In a spring-applied holding brake, this is the moving plate: six springs push it 0.2 mm on to a friction disc, and a magnet pulls it back. The magnet's poles are rings of 17 to 27.5 mm and 38.6 to 51.9 mm diameter. The springs press with 191 N in all at radius 22.5 mm; the friction ring, 34 to 40 mm across, puts 1.4 Nm into the plate. Three fixed posts of 5 mm at radius 23 mm (45°, 165°, 285°, counter-clockwise as seen from the disc's side) must guide it and take that torque. M4 screws pass at the same radius at 80°, 200° and 320°, and a lead channel 8.4 mm wide lies outside radius 21 mm at 228°. On the disc's side a steel hub, 22.4 mm across, turns 0.3 mm beyond the plate's face. Its shaft, 15.5 mm thick, runs through the plate, and the end of its key reaches 1 mm in past that face, out to radius 8.2 mm. It runs at about 120 °C; 20,000 a year.

The plate must carry magnetic flux and be flat, so I blank it from DC01 and grind both faces. It is 51.9 mm across with a 17 mm bore, to match the poles.

At 3.8 mm thick, the section round the inner pole's rim is π x 27.5 x 3.8 = 328 mm². The pole itself has 367 mm², so the plate hardly throttles it.

Three open slots, 5.15 mm wide, slide on the posts with 0.15 mm of play. Each post takes 1.4 / 0.023 / 3 = 20 N. Slots of 4.6 mm clear the M4 screws, and one notch, with its floor at radius 20.7 mm, clears the lead channel and runs into the screw slot at 200°. All these cuts stay outside the friction ring.

The bore is countersunk to 23 mm on the disc's side. Without this, the plate could land on the turning hub as the lining wears and heat draws the two together. The pole side keeps its full face.

The model, in build123d:

```python
"""Armature."""

from functools import cache
from math import cos, radians, sin, tan
from build123d import *

SIDE = 60
YOKE_D = 51.9
YOKE_BORE = 17
ARMATURE_T = 3.8
ARMATURE_SINK_D = 23  # countersink toward the disc, which clears the hub and its key
BRAKE_R = 23
SPACER_D = 5
GUIDE_PLAY = 0.15
SPACER_ANGLES = [45 + 120 * k for k in range(3)]
CLAMP_ANGLES = [a + 35 for a in SPACER_ANGLES]
SCALLOP_R = 2.3
NOTCH_R = 21
NOTCH_SIDE = 5.8
CHANNEL_PLAY = 0.3
LEAD_ANGLE = 228


def polar(r, angle):
    return r * cos(radians(angle)), r * sin(radians(angle))


def slope(angle, length):
    return tan(radians(angle)) * length


def lead_place(r, along):
    """A lead's place in the channel, at radius r and along it from its middle."""
    return tuple(Vector(r, along).rotate(Axis.Z, LEAD_ANGLE))[:2]


def brake_outline(d, bore, guides=False):
    """A disc with room for the three clamp screws and the leads; with guides, it slides on the spacers and clears the lead channel."""
    start, floor = CLAMP_ANGLES[1], NOTCH_R - guides * CHANNEL_PLAY
    notch = [lead_place(SIDE, NOTCH_SIDE), lead_place(floor, NOTCH_SIDE), lead_place(floor, -slope((LEAD_ANGLE - start) / 2, NOTCH_R)), polar(NOTCH_R, start), polar(SIDE, start)]
    with BuildSketch() as outline:
        Circle(d / 2)
        Polygon(*notch, align=None, mode=Mode.SUBTRACT)
        fillet(outline.vertices().sort_by_distance((*notch[1], 0))[0], 0.8)
        for angles, width in [(CLAMP_ANGLES, 2 * SCALLOP_R)] + guides * [(SPACER_ANGLES, SPACER_D + GUIDE_PLAY)]:
            with Locations(*(Rot(0, 0, a) * Pos(BRAKE_R + 5, 0) for a in angles)):
                SlotCenterToCenter(10, width, mode=Mode.SUBTRACT)
        fillet([v for v in outline.vertices() if abs(Vector(v).length - d / 2) < 0.01 and abs(v.Y) > 0.01], 0.8)
        Circle(bore / 2, mode=Mode.SUBTRACT)
    return outline.sketch


@cache
def make_armature():
    """Its bore is countersunk, so that it neither lands on the hub nor is drawn toward it; the pole side keeps its whole face."""
    with BuildPart() as armature:
        extrude(brake_outline(YOKE_D, YOKE_BORE, guides=True), amount=ARMATURE_T)
        with Locations((0, 0, ARMATURE_T)):
            CounterSinkHole(YOKE_BORE / 2, ARMATURE_SINK_D / 2, counter_sink_angle=90)
    return armature.part


result = make_armature()
```
